A black hand closes the lower end of each silver-painted ABS arm on a small toy robot. We need 400,000 a year, the same piece for left and right.

Datum: the arm's joint line, y = 0, at the wrist; z up along the arm, y outward. The arm ends on a plane through the datum that tips 1° with y. Its outline there is 8.4 wide, 4.6 out from the joint and about 1.2 in, with rounded corners.

The arm is open at this end. Its hollow runs from y 0.5 to about 3.5 and is about 6 wide, with more than 3 mm of free depth.

The child poses the arm by the hand, and may pull its tip with 10 N in any direction. It must not come off, since it is small enough to swallow. No step should be felt at the wrist.

A separate black piece gives a sharp colour line without masking. It is ABS, like the arm, so solvent bonds the two.

The outside carries the arm's surfaces on past the wrist and rounds them off over 4.6 mm. A round tenon, 2.9 across and 2.8 long, enters the arm's hollow. Its centre is at y 2, so it spans 0.55 to 3.45 and is guided on both sides in y. Alone it would let the hand sit about 0.6 mm off to either side, or turned, and that step would be felt. So a peg, 1.2 across, stands on either side of it, 2.3 mm from the middle and at y 1. The hollow's floor falls from y 0.5 in the middle to 0.3 there, and the pegs come within 0.1 mm of floor and side walls. They are only 1.5 long, since in the mould less than 0.5 mm of steel parts them from the tenon.

The hand thus sits within 0.1 mm both ways, but can still turn by about 4°, which makes a step of about 0.2 mm. A nest must therefore hold arm and hand by their outsides, flush within 0.1 mm, until the bond has set. Tenon and pegs end in a 0.3 mm chamfer to find the opening.

If the flat joint carried nothing, 10 N at the tip would put 46 N·mm on the tenon: 46 / 2.3 mm³ = 20 MPa. In y the tenon thus backs up the bonded face. Sideways the pegs place the hand, but are too short to keep it from tipping, so there, as in a straight pull, the bond alone must hold the hand; both pulls have to be tested.

A 1 mm hole runs through the tenon and 2.6 mm into the hand to thin the thickest part. Tenon, pegs and hole each have 0.5° of draft, to leave the mould cleanly. The mould parts at the wrist, where the gate is hidden too.

CAD program (FreeCAD, mm):

```python
"""Hand. z = 0 is at the shoulder; the wrist, the brief's datum, lies at z = -17.5."""

import math
import FreeCAD as App
import Part
from FreeCAD import Vector

DRAFT = 1  # degrees by which the wrist's plane tips
LEAN = 1.5  # degrees by which a skin leans in from its seam
FIT = 0.1  # between pieces that locate each other
LEAD = 0.3  # lead-in chamfers
ARM_ROWS = [(-22.1, 0.6, 0.7), (-21.5, 2.1, 2.5), (-20, 3.5, 3.9), (-17.5, 4.2, 4.6), (-13, 4.5, 4.6), (-6, 4.5, 4), (0, 4.3, 3.4), (2.5, 3.6, 2.8), (4.2, 2.1, 1.6), (4.8, 0.6, 0.5)]
ARM_FULL, ARM_PLATE, WRIST = 2.5, 1.2, -17.5
ARM_LAND = 0.5
TENON_D = 2.9
TENON_L = 2.8
TENON_DRAFT = 0.5  # degrees, on tenon, side pegs and hole
SIDE_PEG_D, SIDE_PEG_L = 1.2, 1.5
SIDE_PEG_AT = (2.3, 1)  # x to either side, and y: in the corners between the hollow's floor and its side walls


def tan(degrees):
    return math.tan(math.radians(degrees))


def post(at, d, z, draft):
    """A round peg or hole from z[0] to z[1], d across at z[0], that tapers along the way."""
    length = abs(z[1] - z[0])
    return Part.makeCone(d / 2, d / 2 - length * tan(draft), length, Vector(at[0], at[1], z[0]), Vector(0, 0, z[1] - z[0]))


def clamped_spline(points, ways):
    """A cubic spline through points, one unit of parameter apart, with the end derivatives in ways."""
    first, last = points[0] + ways[0] * (1 / 3), points[-1] - ways[1] * (1 / 3)
    inner = [p * 6 for p in points[1:-1]]
    inner[0] = inner[0] - first * 1.5
    inner[-1] = inner[-1] - last * 1.5
    n = len(inner)
    diagonal = [3.5] + [4.0] * (n - 2) + [3.5]
    for k in range(1, n):
        inner[k] = inner[k] - inner[k - 1] * (1 / diagonal[k - 1])
        diagonal[k] -= 1 / diagonal[k - 1]
    inner[-1] = inner[-1] * (1 / diagonal[-1])
    for k in reversed(range(n - 1)):
        inner[k] = (inner[k] - inner[k + 1]) * (1 / diagonal[k])
    curve = Part.BSplineCurve()
    knots = [float(k) for k in range(len(points))]
    curve.buildFromPolesMultsKnots([points[0], first, *inner, last, points[-1]], [4] + [1] * n + [4], knots, False, 3)
    return curve


def half_section(z, half_w, depth, full):
    """Half an outline at height z, from the seam out to depth; it leans in from the seam, for draft."""
    lean, points = tan(LEAN) * abs(depth), []
    for k in range(13):
        c, s = math.cos(k * math.pi / 12), math.sin(k * math.pi / 12)
        r = (abs(c) ** full + abs(s) ** full) ** (-1 / full)
        points.append(Vector(r * c * (half_w - lean * r * s), r * s * depth, z))
    ways = [Vector(-lean, way * depth, 0) * (math.pi / 12) for way in (1, -1)]
    curve = clamped_spline(points, ways)
    return Part.Wire([curve.toShape(), Part.LineSegment(points[-1], points[0]).toShape()])


def half_loft(rows, side, full, count=24):
    """A smooth half body through rows (z, half width, depth)."""
    rail, sections = Part.BSplineCurve(), []
    rail.interpolate([Vector(*row) for row in rows])
    length = rail.length()
    for k in range(count + 1):
        p = rail.value(rail.parameterAtDistance(length * k / count, rail.FirstParameter))
        sections.append(half_section(p.x, p.y, side * p.z, full))
    return Part.makeLoft(sections, True, False, False, 8)


def arm_outer():
    return half_loft(ARM_ROWS, 1, ARM_FULL)


def arm_inner():
    widest = max(w for _, w, _ in ARM_ROWS)
    return half_loft([(z, w, ARM_PLATE * math.sqrt(w / widest)) for z, w, _ in ARM_ROWS], -1, 3.5)


tenon = (0, ARM_LAND + FIT / 2 + TENON_D / 2)
hand = arm_outer().fuse(arm_inner()).removeSplitter()

above_wrist = Part.makeBox(20, 20, 40, Vector(-10, -10, 0))
above_wrist.Placement = App.Placement(Vector(0, 0, WRIST), App.Rotation(Vector(1, 0, 0), DRAFT))
hand = hand.cut(above_wrist)

side_pegs = [((s * SIDE_PEG_AT[0], SIDE_PEG_AT[1]), SIDE_PEG_D, SIDE_PEG_L) for s in (1, -1)]
for at, d, length in [(tenon, TENON_D, TENON_L), *side_pegs]:
    foot, top = WRIST - 0.5, WRIST + length - LEAD
    hand = hand.fuse(post(at, d, (foot, top), TENON_DRAFT))
    hand = hand.fuse(post(at, d - 2 * (top - foot) * tan(TENON_DRAFT), (top, WRIST + length), 45))
hand = hand.removeSplitter()
hand = hand.cut(post(tenon, 1, (WRIST + TENON_L, WRIST - 2.6), TENON_DRAFT))  # cored

result = hand
Part.show(result)
```
